- Job: last wheel of the belt drive that turns a desktop robot's turret. It sits on the lower end of the upright hollow shaft.
- Datum: the shaft's lower end face, z upward.
- Shaft: outside 32.96 mm for the first 3 mm, bore 20 mm. The end face may be drilled.
- Above: a lock nut 52 mm across from z = 3.5 to 11.5, then a fixed bearing housing 56 mm across from z = 13.5.
- Belt: 3 mm pitch, round teeth, 20 mm wide, centred on z = 6.65. The ratio needs 90 teeth. The small pulley has flanges on both sides, which guide the belt.
- Seven leads and an air tube pass down the bore and turn away below; stay above z = -10. A slit nylon bush for a 20 mm hole snaps in from below and keeps them off the edge.
- Torque: 16 N m at the peak, in both directions, without play.
- Dry, indoors. 1,500 a year.

The belt runs level with the lock nut, so the pulley has to be a cup that reaches up round it. That keeps the belt's pull close to the lower bearing. The recess is 74 mm across and clears the nut and the housing; about 4.4 mm of rim remains under the tooth roots.

I turn it from drawn 6061 bar that already has the 90 grooves, so no teeth are cut. The rim is 20.5 mm wide for the 20 mm belt.

The web is 5.5 mm thick and steps down to 3.6 under the shaft, which leaves a 33 mm seat that centres it. Four M3 screws on a 14 mm radius clamp it, and a 3 mm dowel backs them against the reversing torque. If the dowel took all 16 N m, it would see 16 / 0.014 = 1,140 N, about 110 MPa on the web. But its hole there is 3.03 mm, so only the screws' grip keeps the joint free of play. They must be of class 12.9, tightened to 2 N m: they then press with about 3,500 N each, and at a friction of 0.15 hold 4 × 3,500 × 0.15 × 0.014 = 29 N m. Class 8.8 at 1.2 N m would hold only about 18. The 20 mm hole continues the shaft's bore for the leads.

CAD program (CadQuery, mm):

```python
"""J1 pulley. The underside of its web is on z = 0, so the shaft's end face, the brief's datum, lies at z = 3.6 here."""

import math
import cadquery as cq

LEAD = 0.3  # lead-in chamfer
CLEAR = {2: 2.2, 2.5: 2.7, 3: 3.4, 4: 4.5, 5: 5.5}
DOWEL = 3
SLOW_PITCH = 3
PULLEY_TEETH = {"J1": 90, "J2": 60, "J3": 60}
SLOW_WIDTH = {"J1": 20, "J2": 15, "J3": 15}
BELT_FORM = {2: (0.254, 0.38, 0.75, 0.62, 0.555), 3: (0.381, 0.88, 1.14, 0.96, 0.85)}  # 2GT and 3GT: land inside and back outside the pitch line; tooth height, half root, tip radius
GROOVE_ROOM = 0.02  # under a tooth's tip; its flanks bear
HUB_CIRCLE = 14
PULLEY_WIDTH = {axis: width + 0.5 for axis, width in SLOW_WIDTH.items()}
J1_BORE = 20
J1_PILOT = (33, 3)
J1_WEB, J1_RECESS = (3.6, 5.5), 74  # of its pulley: under the shaft and round it


def polar(radius, angle, about=(0, 0)):
    return about[0] + radius * math.cos(math.radians(angle)), about[1] + radius * math.sin(math.radians(angle))


def circle_of(radius, count, first=0):
    return [polar(radius, first + 360 * k / count) for k in range(count)]


def pitch_radius(teeth, pitch):
    return teeth * pitch / (2 * math.pi)


HUB_SCREWS, HUB_DOWEL_AT = circle_of(HUB_CIRCLE, 4, 45), [(HUB_CIRCLE, 0)]


def pulley_bar(teeth, pitch):
    """The section of pulley bar with the belt maker's round grooves, the first on +x."""
    r = pitch_radius(teeth, pitch)
    land, _, height, root, radius = BELT_FORM[pitch]
    flank, depth = polar(radius, 15, (0, height - radius))
    tooth = [(-root, 0), (-flank, depth), (0, height + GROOVE_ROOM), (flank, depth), (root, 0), (pitch - root, 0)]

    def point(along, inward):
        return polar(r - land - inward, math.degrees(along / r))

    row = cq.Workplane("XY").moveTo(*point(*tooth[0]))
    for k in range(teeth):
        _, b, c, d, e, f = [point(k * pitch + along, inward) for along, inward in tooth]
        row = row.lineTo(*b).threePointArc(c, d).lineTo(*e).lineTo(*f)
    return row.close()


def pulley_room(axis):
    """What is turned out of the bar to leave a cup, the underside of its web on z = 0."""
    width = PULLEY_WIDTH[axis]
    bore, pilot, recess = J1_BORE / 2, J1_PILOT[0] / 2, J1_RECESS / 2
    points = [
        (0, 0),
        (bore + LEAD, 0),
        (bore, LEAD),
        (bore, J1_WEB[0]),
        (pilot, J1_WEB[0]),
        (pilot, J1_WEB[1] - LEAD),
        (pilot + LEAD, J1_WEB[1]),
        (recess, J1_WEB[1]),
        (recess, width - LEAD),
        (recess + LEAD, width),
        (0, width),
    ]
    return cq.Workplane("XZ").polyline(points).close().revolve(360, (0, 0, 0), (0, 1, 0))


def drilled(d, depth, places):
    return cq.Workplane("XY").pushPoints(places).circle(d / 2).extrude(depth)


axis = "J1"

web = J1_WEB[0]
cup = (
    pulley_bar(PULLEY_TEETH[axis], SLOW_PITCH)
    .extrude(PULLEY_WIDTH[axis])
    .cut(pulley_room(axis))
    .cut(drilled(CLEAR[3], web, HUB_SCREWS))
    .cut(drilled(DOWEL + 0.03, web, HUB_DOWEL_AT))
)

result = cup
```
